Four flukes hinge on this piece at the foot of a folding anchor's shank. Heights are from the anchor's lower end, radii from the shank's axis, in mm.

- Shank foot: 16.535 js7, ending at 28, pressed in from above to a depth set at assembly. A 5 rivet with 8 countersunk heads crosses it at 38, midway between flukes.
- Flukes at 90°: 8 pivot rivets at radius 23, height 47.5. Fork slots are 8 wide and end 18.5 beyond the pivot; flukes swing 71°.
- Open flukes stop with their heels on faces 12.7 from the axis at height 34, leaning in 1.5° downward.
- Collar: rests at 56.5, centred within 1. Its rim is 23.9 in outer radius, flaring 15°.
- Below: a shackle, 8 pin, 16 jaw.
- Loads: one pivot pulled outward with 4.2 kN while its heel pushes inward with 3.9 kN; collar pushed sideways with 2 kN.
- Salt water; 20,000 a year.

Ductile iron, sand cast upright, puts hub, lugs and shackle tab into one piece with 1.5° of draft. The hub is about 26 mm across its flats, where the heels land, and has at least 4.2 mm of iron round the socket. Its cut corners give the cross rivet square seats between the lugs.

The socket is reamed after galvanizing, because zinc would spoil the press fit. It is 26 mm deep, which leaves 2 mm under the foot for setting the height.

Each lug is 6.6 mm thick at most, so it has 0.7 mm or more on each side in its slot. Beside the 8.7 mm hole about 78 mm² remains, and 4.2 kN gives 54 MPa on average. The lug's top is the collar's seat. Two rounded tips rise from it; the inner one stands 0.6 mm off the collar's skirt, centres it and takes its side push. The farthest tip turns 17.3 mm from the pivot, inside the slot's end.

The tab is 9 mm thick with a 9 mm hole.

The part in CadQuery (millimetres):

```python
"""Crown."""

from math import radians, sqrt, tan
import cadquery as cq

DRAFT, EDGE_R = 1.5, 1
SLOPE = tan(radians(DRAFT))
FLUKES = 4
HUB_W, HUB_CORNER, HUB_R = 26, 6, 3  # the heels bear on its sides, the crown rivet on its cut corners
HUB_BOTTOM, PARTING_Z, HUB_TOP = 19, 46, 52
SOCKET_D, SOCKET_DEPTH = 16.5, 26  # reamed H7; the collar can't pass the rope eye at the shank's top, so the crown is pressed on after it
CROSS_Z, CROSS_ANGLE = 38, -45  # the crown rivet lies between the lugs
CROSS_GRIP = round(sqrt(2) * (HUB_W - HUB_CORNER) - 2 * SLOPE * (PARTING_Z - CROSS_Z), 1)
TAB_W, TAB_T, TAB_R, TAB_EDGE_R = 20, 9, 9, 1.5
TAB_HOLE_D, TAB_HOLE_Z = 9, 10  # for the 8 mm pin of a shackle
PIVOT_R, PIVOT_Z = 23, 47.5
LUG_T, SEAT_R, SEAT_Z = 6.6, 19, 56.5  # the collar's rim rests on the four lugs
LUG_FOOT, LUG_CHIN, LUG_BACK = 28, 39.5, 47  # its underside on the axis and at the outer end, its top on the axis
LUG_R, LUG_FILLET, LUG_HOLE_D = 8, 0.8, 8.7
TIPS_X, TIPS_Z, TIP_R = (27.8, 33), 58, 2.8  # two tips in the fork's window; the inner ones centre the collar
CROWN_RIVET = (5, 5.2, 8)  # its hole is drilled through hub and foot together, and it swells to fill it


def rivet_hole(grip, rivet):
    """Cutter for a grip that lies along X about the origin, with both mouths countersunk."""
    _, hole_d, sink_d = rivet
    hole_r, sink_r = hole_d / 2, sink_d / 2
    mouth = grip / 2
    neck = mouth - (sink_r - hole_r)  # 90 degree countersink
    return (
        cq.Workplane("XZ")
        .polyline([(-grip, 0), (-grip, sink_r), (-mouth, sink_r), (-neck, hole_r),
                   (neck, hole_r), (mouth, sink_r), (grip, sink_r), (grip, 0)])
        .close()
        .revolve(360, (0, 0), (1, 0))
    )


def is_lug_root(edge):
    """Tells the edges where a lug meets the hub."""
    c = edge.Center()
    across, out = sorted((abs(c.x), abs(c.y)))
    return across < LUG_T / 2 and out < HUB_W / 2 and c.z > LUG_FOOT


def crown_casting():
    parting = cq.Workplane("XY", origin=(0, 0, PARTING_Z))
    # Hinge lug with the collar's seat and two tips
    nest, reach = TIPS_X[0] - TIP_R, TIPS_X[1] + TIP_R
    notch_x = (TIPS_X[0] + TIPS_X[1]) / 2
    notch_z = TIPS_Z + sqrt(TIP_R**2 - (notch_x - TIPS_X[0]) ** 2)
    lug = (
        cq.Workplane("XZ")
        .moveTo(0, LUG_FOOT)
        .lineTo(reach + EDGE_R / 2, LUG_CHIN)
        .lineTo(reach, TIPS_Z)
        .threePointArc((TIPS_X[1], TIPS_Z + TIP_R), (notch_x, notch_z))
        .threePointArc((TIPS_X[0], TIPS_Z + TIP_R), (nest, TIPS_Z))
        .lineTo(nest - SLOPE * TIP_R, SEAT_Z)
        .lineTo(SEAT_R, SEAT_Z)
        .lineTo(0, LUG_BACK)
        .close()
        .extrude(LUG_T, both=True)
        .edges(">X")
        .fillet(LUG_R)
    )
    lug = lug.intersect(
        parting.rect(4 * reach, LUG_T).extrude(PARTING_Z - HUB_BOTTOM, both=True, taper=DRAFT)
    )
    # Tab for a recovery line
    tab = (
        cq.Workplane("XY", origin=(0, 0, HUB_BOTTOM + HUB_R))
        .rect(TAB_T, TAB_W)
        .extrude(-HUB_BOTTOM - HUB_R, taper=DRAFT)
        .faces("<Z")
        .edges("|X")
        .fillet(TAB_R)
    )
    tab = (
        tab.edges()
        .filter(lambda edge: edge.Center().z < HUB_BOTTOM - 1 and abs(edge.Center().x) > 1)
        .fillet(TAB_EDGE_R)
    )
    # Eight-sided hub
    hub = cq.Sketch().rect(HUB_W, HUB_W).vertices().chamfer(HUB_CORNER).reset()
    crown = (
        parting.placeSketch(hub)
        .extrude(HUB_BOTTOM - PARTING_Z, taper=DRAFT)
        .union(parting.placeSketch(hub).extrude(HUB_TOP - PARTING_Z, taper=DRAFT))
    )
    crown = crown.faces("<Z").edges().fillet(HUB_R)
    crown = crown.faces(">Z").edges().fillet(EDGE_R)
    for i in range(FLUKES):
        crown = crown.union(lug.rotate((0, 0, 0), (0, 0, 1), i * 360 / FLUKES))
    crown = crown.edges().filter(is_lug_root).fillet(LUG_FILLET)
    return crown.union(tab)


socket = cq.Workplane("XY", origin=(0, 0, HUB_TOP)).circle(SOCKET_D / 2).extrude(-SOCKET_DEPTH)
cross_hole = (
    rivet_hole(CROSS_GRIP, CROWN_RIVET)
    .rotate((0, 0, 0), (0, 0, 1), CROSS_ANGLE)
    .translate((0, 0, CROSS_Z))
)
lug_hole = (
    cq.Workplane("XZ")
    .center(PIVOT_R, PIVOT_Z)
    .circle(LUG_HOLE_D / 2)
    .extrude(LUG_T, both=True)
)
tab_hole = (
    cq.Workplane("YZ")
    .center(0, TAB_HOLE_Z)
    .circle(TAB_HOLE_D / 2)
    .extrude(TAB_T, both=True)
)

crown = crown_casting().cut(socket).cut(cross_hole)
for i in range(FLUKES):
    crown = crown.cut(lug_hole.rotate((0, 0, 0), (0, 0, 1), i * 360 / FLUKES))
crown = crown.cut(tab_hole)

result = crown
```
